Needed: the plug that closes the undriven end of a vacuum robot's brush roller and carries it in its bearing, 200,000 a year.

The roller's core is a sawn ABS tube, 24 mm outside and 20 mm inside. Its end face is the datum. A rubber sleeve of 27.9 mm covers the tube and ends flush with it; it must not creep off. The bearing is a 685, 5 × 11 × 5 mm, and its inner ring starts 3 mm outside the datum. A fixed cap holds the outer ring. That cap begins 1.9 mm outside the datum, with an opening of 11.6 mm.

The roller turns at 1,300 rpm. If the robot grounds on a bump, this end takes 18 N across the axis. Long hair is the usual dirt.

Because the tube is ABS, an ABS plug can be glued into it firmly. A spigot 8 mm long fits the bore with 0.06 mm of play, and is hollow, with a wall of 1.85 mm at its root, so that it does not sink in moulding.

A flange 1.5 mm thick and 27.9 mm across covers the ends of tube and sleeve, which keeps the rubber in place. The radius at the spigot's root is sunk into the flange, otherwise the square-cut tube would not seat.

Outside, a 6.6 mm shoulder ends at 3 mm and sets the bearing's inner ring. The journal beyond it is 5.04 mm for 2.8 mm, a light press, and then tapers slightly to help the ring on.

The 18 N acts 2.5 mm from the shoulder: 45 N mm on a 5 mm journal with a 2.3 mm core gives about 4 MPa, low for ABS. The core keeps the stub's wall even.

Hair passes the 0.4 mm gap between flange and cap. On a bare 6.6 mm shoulder it would wind up right beside the bearing and could work into it. The flange therefore has a collar round that shoulder, 10.4 mm outside, 8.4 mm inside and 1.2 mm high. It reaches 0.8 mm into the cap, whose opening narrows to 10.94 mm, and clears it by 0.28 mm and the outer ring by 0.3 mm; hair then winds on the collar, away from the bearing.

The model, in FreeCAD:

```python
"""Roller idle end."""

import math

import FreeCAD as App
import Part
from FreeCAD import Vector

DRAFT = 0.6
SLOPE = math.tan(math.radians(DRAFT))
THIN_COVE = 0.8
RIB_COVE = 0.4
LEAD_IN = 0.3  # chamfer of journals and seats
ROLLER_TUBE = (24, 2)

ROLLER_FLANGE = 1.5
SPIGOT_R = ROLLER_TUBE[0] / 2 - ROLLER_TUBE[1] - 0.03
SPIGOT_LENGTH = 8

IDLE_BEARING, IDLE_BEARING_Z = (5, 11, 5), 3  # 685

collar_top = ROLLER_FLANGE + 1.2
journal_root = IDLE_BEARING_Z + 2.8
journal_end = IDLE_BEARING_Z + IDLE_BEARING[2] - 0.5
journal_r = (IDLE_BEARING[0] + 0.02) / 2
journal_end_r = journal_r - (journal_end - journal_root) * SLOPE
bore_end = IDLE_BEARING_Z + IDLE_BEARING[2] - 2
hollow_r = SPIGOT_R - 1.85

# The profile (radius, z)
points = [
    # flange
    (SPIGOT_R + 2 * RIB_COVE, 0),
    (SPIGOT_R + 4, 0),
    (SPIGOT_R + 4, ROLLER_FLANGE),
    # collar that reaches into the cap and keeps hair off the bearing
    (10.4 / 2, ROLLER_FLANGE),
    (10.4 / 2 - 1.2 * SLOPE, collar_top),
    (8.4 / 2, collar_top),
    (8.4 / 2 - 1.2 * SLOPE, ROLLER_FLANGE),
    # shoulder and bearing seat
    (6.6 / 2, ROLLER_FLANGE),
    (6.6 / 2, IDLE_BEARING_Z),
    ((IDLE_BEARING[0] + 0.04) / 2, IDLE_BEARING_Z),
    ((IDLE_BEARING[0] + 0.04) / 2, journal_root),
    # journal
    (journal_r, journal_root),
    (journal_end_r, journal_end - LEAD_IN),
    (journal_end_r - LEAD_IN, journal_end),
    (0, journal_end),
    # blind bore from below
    (0, bore_end),
    (2.3 / 2 - bore_end * SLOPE, bore_end),
    (2.3 / 2, 0),
    # hollow spigot, for the tube
    (hollow_r, 0),
    (SPIGOT_R - 1.7, -SPIGOT_LENGTH),
    (SPIGOT_R - 0.5, -SPIGOT_LENGTH),
    (SPIGOT_R - SPIGOT_LENGTH * SLOPE, 0.5 - SPIGOT_LENGTH),
    (SPIGOT_R, 0),
]
outline = Part.makePolygon([Vector(r, 0, z) for r, z in points])

# the root's radius is sunk, so that the sawn tube seats
root = Part.Arc(
    Vector(SPIGOT_R, 0, 0),
    Vector(SPIGOT_R + RIB_COVE, 0, RIB_COVE),
    Vector(SPIGOT_R + 2 * RIB_COVE, 0, 0),
).toShape()

profile = Part.Face(Part.Wire(outline.Edges + [root]))
turned = profile.revolve(Vector(0, 0, 0), Vector(0, 0, 1), 360)
end = Part.makeSolid(turned.Shells[0])

# cove between the flange and the spigot's inner wall
corner = [
    e for e in end.Edges
    if isinstance(e.Curve, Part.Circle)
    and abs(e.Curve.Radius - hollow_r) < 1e-4
    and abs(e.CenterOfMass.z) < 1e-4
]
end = end.makeFillet(THIN_COVE, corner)

result = end
Part.show(result)
```
